We need the fixed outer ring of a reducer's output bearing. Take z from its joint with the gear body.

- Body: spigot 91.98 across, 3.5 long; sixteen M4 x 25 screws on 104 with 7 mm washers 1.2 thick, needing 6 mm of thread beyond z = 0; a 3 mm dowel standing 5 out on that circle, midway between two screws. The joint holds grease, with a 92 x 1.5 O-ring round the spigot.
- Rollers: 36 of 6 x 5.8, alternately crossed at 45 degrees, on an 80 circle at z = 10. They go in after the inner ring.
- Closing plug, midway between two screws: shank 8.98, O-ring at radius 47, head 13 across with flats 11 apart, seated at radius 54, and a 3 mm taper pin at radius 50.5, parallel to the axis.
- Lip seal 88 across, 5 wide, from z = 16.

The housing bore is 113. Screw heads stay below z = 22.5. The worst roller load is 1.7 kN. Yearly need: 3,000.

The rollers run directly on this ring, so it is 100Cr6, forged, turned, induction hardened at the groove and ground there with the plug pinned in. That way the plug's nose lies flush with the track.

The groove has 45 degree flanks and a 1.1 wide relief at its point. A tilted roller is under 8.4 across, so a 9 mm loading hole passes it. The hole stays 9.6 wide down to radius 48.6, past the pin's holes, so their edges do not shave the plug's O-ring. A cone then leads it in.

The screws seat at z = 17, which leaves 6.8 mm of thread beyond the joint and puts the heads at 22.2. The step that holds the seal is 96 across: 4 mm of wall round the seal, with its foot radius just clear of the washers. The body's O-ring sits in a corner gland 1.15 deep, inside the screw circle. The outside is 112, free of the housing bore.

The model, in CadQuery:

```python
"""Bearing outer ring."""

from math import cos, radians, sin, sqrt, tan
import cadquery as cq

EDGE = 0.5  # usual chamfer and lead-in
SMALL_EDGE = 0.3
ROOT = 0.4  # radius at the foot of a shoulder
FLANGE_T = 12
MOTOR_PILOT_L = 3
BARREL_D, BARREL_L = 112, 23  # the length is the gear body's, from its flange to the seam, which is z = 0 here
SPIGOT_D = 92
FLANGE_BACK = MOTOR_PILOT_L + FLANGE_T
SEAM = FLANGE_BACK + BARREL_L
GLAND_W = 2
GLAND_DEPTH = 1.15
RING_L = 17
STEP_D, STEP_L = 96, 4.5  # holds the lip seal
RECESS_L = 4  # takes the gear body's spigot
RING_SCREWS = 16
RING_HOLE_D = 4.5
RING_CIRCLE = 104
RING_SCREW_START = 180 / RING_SCREWS
ROLLER_D = 6
ROLLER_CIRCLE = 80
ROLLER_AT = 48
ROLLER_PRELOAD = 0.003
OUTER_LAND_D = 81
VEE = (ROLLER_D - ROLLER_PRELOAD) / sqrt(2)  # from a roller's centre to the point of either groove
RELIEF_W, RELIEF_DEPTH = 1.1, 4.5  # at the point of each groove; depth from the roller circle
SEAL_D = 88
SEAT_DEPTH, SEAT_LEAD_L, SEAT_LEAD_ANGLE = 5.5, 1, 15  # the seal's seat, to DIN 3760
SEAT_MOUTH_D = SEAL_D + 2 * SEAT_LEAD_L * tan(radians(SEAT_LEAD_ANGLE))
PLUG_D = 9
PLUG_ANGLE = 90
PLUG_SUNK = 0.5
HEAD_T = 1.5
POCKET_L, POCKET_W, POCKET_CORNER = 14, 11.1, 3.5  # for the head
ENTRY_D, ENTRY_AT, ENTRY_ANGLE = 9.6, 48.6, 30  # the loading hole is this wide until the O-ring is past the pin's holes, then leads it in
PLUG_PIN_L, PLUG_PIN_TAPER, PLUG_PIN_AT = 16, 1 / 50, 50.5  # ISO 2339 taper pin, tight in ring and plug alike
DRIFT_D, DRIFT_L = 3.2, 1.6  # clears the pin's small end, from where it is driven out
HEAD_AT = BARREL_D / 2 - PLUG_SUNK - HEAD_T
PIN_TIGHT = 2.98
PIN_FREE = 3.03
DOWEL_DRILL_L = 6.5
SEAM_DOWEL_ANGLE = 180
DRILL_POINT = 140


def polar(radius, angle):
    return radius * cos(radians(angle)), radius * sin(radians(angle))


def half_section(corners):
    """What a turned piece is revolved from. A corner is (diameter, z), or (diameter, z, "C" or "R", size) with a chamfer or a radius."""
    points = [(d / 2, z) for d, z, *_ in corners]
    section = cq.Sketch().polygon([*points, points[0]])
    for d, z, kind, size in sorted((c for c in corners if len(c) == 4), key=lambda c: c[3]):
        section.reset().vertices(cq.selectors.NearestToPointSelector((d / 2, z, 0)))
        section = section.chamfer(size) if kind == "C" else section.fillet(size)
    return section.reset()


def turned(corners):
    return cq.Workplane("XZ").placeSketch(half_section(corners)).revolve(360, (0, 0, 0), (0, 1, 0))


def vee_groove(land_d, z):
    """Corners of the outer ring's roller groove at z, in rising z."""
    mouth = VEE - (land_d - ROLLER_CIRCLE) / 2
    half = [(land_d, mouth), (ROLLER_CIRCLE + 2 * VEE - RELIEF_W, RELIEF_W / 2), (ROLLER_CIRCLE + 2 * RELIEF_DEPTH, RELIEF_W / 2)]
    return [(d, z - w) for d, w in half] + [(d, z + w) for d, w in reversed(half)]


def taper_hole_d(z):
    """Of the hole for the plug's pin, at z from the seam."""
    return PIN_TIGHT + PLUG_PIN_TAPER * (z - (RING_L - PLUG_PIN_L) / 2)


def blind_hole(d, depth):
    """A drilled hole up from z = 0 with its point."""
    point = d / 2 / tan(radians(DRILL_POINT / 2))
    return turned([(0, 0), (d, 0), (d, depth), (0, depth + point)])


def rounded_rect(length, width, corner):
    return cq.Sketch().rect(length, width).vertices().fillet(corner).reset()


top, groove_z = RING_L + STEP_L, ROLLER_AT - SEAM
gland_d = SPIGOT_D + 2 * GLAND_W
ring = turned([
    (gland_d, 0), (BARREL_D, 0, "C", SMALL_EDGE), (BARREL_D, RING_L, "C", EDGE), (STEP_D, RING_L, "R", ROOT),
    (STEP_D, top, "C", SMALL_EDGE), (SEAT_MOUTH_D, top), (SEAL_D, top - SEAT_LEAD_L), (SEAL_D, top - SEAT_DEPTH, "R", ROOT),
    (OUTER_LAND_D, top - SEAT_DEPTH, "C", SMALL_EDGE), *reversed(vee_groove(OUTER_LAND_D, groove_z)),
    (OUTER_LAND_D, RECESS_L, "C", SMALL_EDGE), (SPIGOT_D, RECESS_L, "R", ROOT), (SPIGOT_D, GLAND_DEPTH, "C", SMALL_EDGE),
    (gland_d, GLAND_DEPTH, "R", ROOT)])

screw_holes = (
    cq.Workplane("XY")
    .polarArray(RING_CIRCLE / 2, RING_SCREW_START, 360, RING_SCREWS)
    .circle(RING_HOLE_D / 2)
    .extrude(RING_L)
)
pin_hole = cq.Solid.makeCone(  # for the plug's pin
    taper_hole_d(0) / 2, taper_hole_d(RING_L) / 2, RING_L, pnt=cq.Vector(*polar(PLUG_PIN_AT, PLUG_ANGLE), 0)
)
drift_hole = blind_hole(DRIFT_D, DRIFT_L).translate((*polar(PLUG_PIN_AT, PLUG_ANGLE), 0))
dowel_hole = blind_hole(PIN_FREE, DOWEL_DRILL_L).translate((*polar(RING_CIRCLE / 2, SEAM_DOWEL_ANGLE), 0))
ring = ring.cut(screw_holes).cut(cq.Workplane(obj=pin_hole)).cut(drift_hole).cut(dowel_hole)

pocket_floor = cq.Workplane(cq.Plane(
    origin=(*polar(HEAD_AT, PLUG_ANGLE), groove_z),
    xDir=(*polar(1, PLUG_ANGLE - 90), 0),
    normal=(*polar(1, PLUG_ANGLE), 0),
))
pocket_outline = rounded_rect(POCKET_L, POCKET_W, POCKET_CORNER)
pocket_mouth = rounded_rect(POCKET_L + 2 * SMALL_EDGE, POCKET_W + 2 * SMALL_EDGE, POCKET_CORNER + SMALL_EDGE)
pocket = pocket_floor.placeSketch(pocket_outline).extrude(HEAD_T + PLUG_SUNK)  # pocket for the plug's head
lead_in = (  # its lead-in
    pocket_floor.workplane(offset=HEAD_T + PLUG_SUNK - SMALL_EDGE)
    .placeSketch(pocket_outline, pocket_mouth.moved(cq.Location(cq.Vector(0, 0, SMALL_EDGE))))
    .loft(ruled=True)
)
ring = ring.cut(pocket).cut(lead_in)

# entry of the loading hole
ring = ring.copyWorkplane(pocket_floor).cskHole(ENTRY_D, PLUG_D + 2 * EDGE, 90, HEAD_AT - ENTRY_AT)
# loading hole, with a lead-in for the O-ring
ring = ring.copyWorkplane(pocket_floor.workplane(offset=ENTRY_AT - HEAD_AT)).cskHole(PLUG_D, ENTRY_D, 2 * ENTRY_ANGLE, ENTRY_AT)

result = ring
```
